Design the forward of two frames that hang a small aircraft's pod from its wing saddle. It stands at y 296 to 299 from the nose. There the 1.2 mm pod shell, open below, is 106 mm wide outside, from z 27 to 140 and widest at z 80, and a hollow pylon about 31 mm wide rises from its top. The saddle offers a slot for the frame's 3 mm: a block 20 mm wide behind it from z 186, one 12 mm wide ahead from z 188, and a roof at z 201. In a 6 g gust the frame passes about 80 N from saddle to shell. An equipment floor comes in from below, inside a rim that ends at z 38, and carries a radio bracket reaching x −34.5 and z 89. An aerial foot 9 mm wide is bonded to the front face at z 115 to 132. The inside gets damp; 150 a year.

Equipment has to pass through the middle, so the frame is a horseshoe: an opening 78 mm wide, arched to z 124, with legs that stop at z 42. That clears the radio bracket by 4.5 mm and the rim by 4 mm. A tongue runs up the pylon to z 197, into the saddle's slot.

It is 3 mm plywood, cut by laser, and needs varnish against damp. The outline follows the shell's inside with 0.2 mm for glue.

Each leg passes 40 N through over 100 mm of glued edge, about 0.13 MPa. The weakest section is the crown beside the tongue, about 15 mm deep: 40 N × 34 mm over 115 mm³ is 12 MPa, which plywood carries easily. The tongue has some 330 mm² of glue in the saddle, or 0.24 MPa. The solid crown above the arch also gives the aerial foot 8 mm of height to bond to.

The part in CadQuery (millimetres):

```python
"""Front bulkhead, lying flat: x is the aircraft's x, y its height z, and z = 0 the rear face, at the aircraft's y 299."""

import math
import cadquery as cq
from cadquery import Vector

PLY = 3  # frames and ribs
BOOM_Z = 46
NOSE_Y, POD_END = 122, 676
POD = ((NOSE_Y, 48, 30, 140, 88, 2.2, 2.9), (152, 50, 27, 140, 85, 2.4, 3.1), (190, 52, 19, 140, 82, 2.5, 3.4), (235, 53, 15, 140, 80, 2.5, 3.5),
       (300, 53, 14, 140, 80, 2.5, 3.5), (370, 51, 14, 138, 78, 2.5, 3.5), (420, 45, 17, 130, 72, 2.4, 3.2), (460, 35, 21, 112, 62, 2.1, 2.7),
       (500, 26, 28, 86, 54, 2, 2.3), (550, 20, 30, 63, 47, 2, 2), (600, 16, 31, 61, BOOM_Z, 2, 2), (650, 14, 32, 60, BOOM_Z, 2, 2),
       (POD_END, 14, 32, 60, BOOM_Z, 2, 2))
POD_WALL = 1.2
LINING = POD_WALL + 0.2  # depth of what is bonded inside the pod
PYLON = ((56, 350, 542, 8), (90, 290, 521, 16), (115, 266, 515, 21), (140, 264, 513, 22), (165, 267, 514, 20), (190, 270, 516, 20),
         (210, 272, 517, 20))  # z, front, rear, half width
PYLON_BLEND = 15


def between(rows, at):
    """The row at a station, on curves that pass through the given rows and never overshoot them."""
    k = max(0, min(len(rows) - 2, sum(r[0] <= at for r in rows) - 1))
    rates = [[(v - u) / (b[0] - a[0]) for u, v in zip(a, b)] for a, b in zip(rows, rows[1:])]
    slopes = [rates[0], *([2 * p * q / (p + q) if p * q > 0 else 0 for p, q in zip(a, b)] for a, b in zip(rates, rates[1:])), rates[-1]]
    h = rows[k + 1][0] - rows[k][0]
    t = (at - rows[k][0]) / h
    return [(1 + 2 * t) * (1 - t) ** 2 * a + t * (1 - t) ** 2 * h * p + t * t * (3 - 2 * t) * b + t * t * (t - 1) * h * q
            for a, b, p, q in zip(rows[k], rows[k + 1], slopes[k], slopes[k + 1])]


def steps(a, b, count):
    return [a + (b - a) * k / count for k in range(count + 1)]


def hoop(points):
    """A smooth closed outline."""
    edge = cq.Edge.makeSpline(points, periodic=True, parameters=list(range(len(points) + 1)))
    return cq.Wire.assembleEdges([edge])


def inset(outline, station, wall, axis):
    """The points of outline(station), moved inward in their plane until the wall, square to the surface, is as given."""
    here, before, after = ([Vector(p) for p in outline(station + d)] for d in (0, -0.5, 0.5))
    middle, moved = sum(here, Vector()) * (1 / len(here)), []
    for k, point in enumerate(here):
        out = (here[(k + 1) % len(here)] - here[k - 1]).cross(Vector(axis)).normalized()
        out = out * math.copysign(1, out.dot(point - middle))
        moved.append(point - out * (wall * math.hypot(1, (after[k] - before[k]).dot(out))))
    return moved


def pod_outline(y):
    _, half, low, high, mid, above, below = between(POD, y)
    points = []
    for turn in steps(math.pi, 3 * math.pi, 28)[:-1]:
        c, s = math.cos(turn), math.sin(turn)
        power, rise = (above, high - mid) if s > 0 else (below, mid - low)
        reach = (abs(c) ** power + abs(s) ** power) ** (-1 / power)
        points.append((half * reach * c, y, mid + rise * reach * s))
    return points


def pod_top(point):
    _, half, _, high, mid, power, _ = between(POD, point.y)
    return mid + (high - mid) * (1 - abs(point.x / half) ** power) ** (1 / power)


def pylon_line(t):
    """One line up the pylon, at an angle round it from the front: out of the pod, through the blend, to the top."""
    def point(z, t=t):
        _, front, rear, half = between(PYLON, z)
        return Vector(half * math.sin(t) * (0.94 + 0.36 * math.cos(t)), front + (rear - front) * (1 - math.cos(t)) / 2, z)
    foot = point(POD[0][3])
    for _ in range(8):
        foot = point(pod_top(foot))
    out = (point(foot.z, t + 0.2) - point(foot.z, t - 0.2)).cross(Vector(0, 0, 1)).normalized()
    toe = foot + out * (PYLON_BLEND * min(1, 2.2 - 2 * math.cos(t)))
    line = [Vector(foot.x, toe.y, 42), *(Vector(toe.x, toe.y, pod_top(toe) - under) for under in (12, 3)), foot, *map(point, steps(foot.z + 20, PYLON[-1][0], 3))]
    for _ in range(2):  # rounds the corners
        line = [line[0], *(a + (b - a) * k for a, b in zip(line, line[1:]) for k in (0.25, 0.75)), line[-1]]
    return [line[0], *line[2:-2], line[-1]]


def hull(wall):
    return cq.Solid.makeLoft([hoop(inset(pod_outline, y, wall, (0, 1, 0))) for y in steps(NOSE_Y - 8, POD_END + 8, 30)])


def pylon(wall):
    rings = list(zip(*map(pylon_line, steps(-math.pi / 2, 1.5 * math.pi, 24)[:-1])))

    def point(k, i):
        up = rings[k + 1][i] - rings[k - 1][i] if 0 < k < len(rings) - 1 else Vector(0, 0, 1)
        return rings[k][i] - (rings[k][(i + 1) % len(rings[k])] - rings[k][i - 1]).cross(up).normalized() * wall
    return cq.Solid.makeLoft([hoop([point(k, i) for i in range(len(ring))]) for k, ring in enumerate(rings)])


def fuselage(wall):
    """Pod and pylon as one body, less a wall."""
    return hull(wall).fuse(pylon(wall))


def pod_section(y):
    """The inside of the pod at a station, in x and z."""
    sheet = cq.Face.makePlane(600, 600, Vector(0, y, 0), Vector(0, -1, 0))
    section = sheet.intersect(fuselage(LINING)).clean().Faces()[0]
    return section.rotate(Vector(0, 0, 0), Vector(1, 0, 0), -90).translate(Vector(0, 0, y))


def panel(x0, x1, y0, y1):
    """A block over the given rectangle, through the whole ply."""
    return cq.Workplane("XY").box(x1 - x0, y1 - y0, 4 * PLY).translate(((x0 + x1) / 2, (y0 + y1) / 2, 0))


y = 296
half = 39
arch = 124

frame = cq.Workplane(obj=cq.Solid.extrudeLinear(pod_section(y), Vector(0, 0, PLY)))

result = (
    frame
    .intersect(panel(-60, 60, 42, 197), clean=True)
    .cut(panel(-half, half, -20, arch).edges("|Z").fillet(half - 4))
)
```
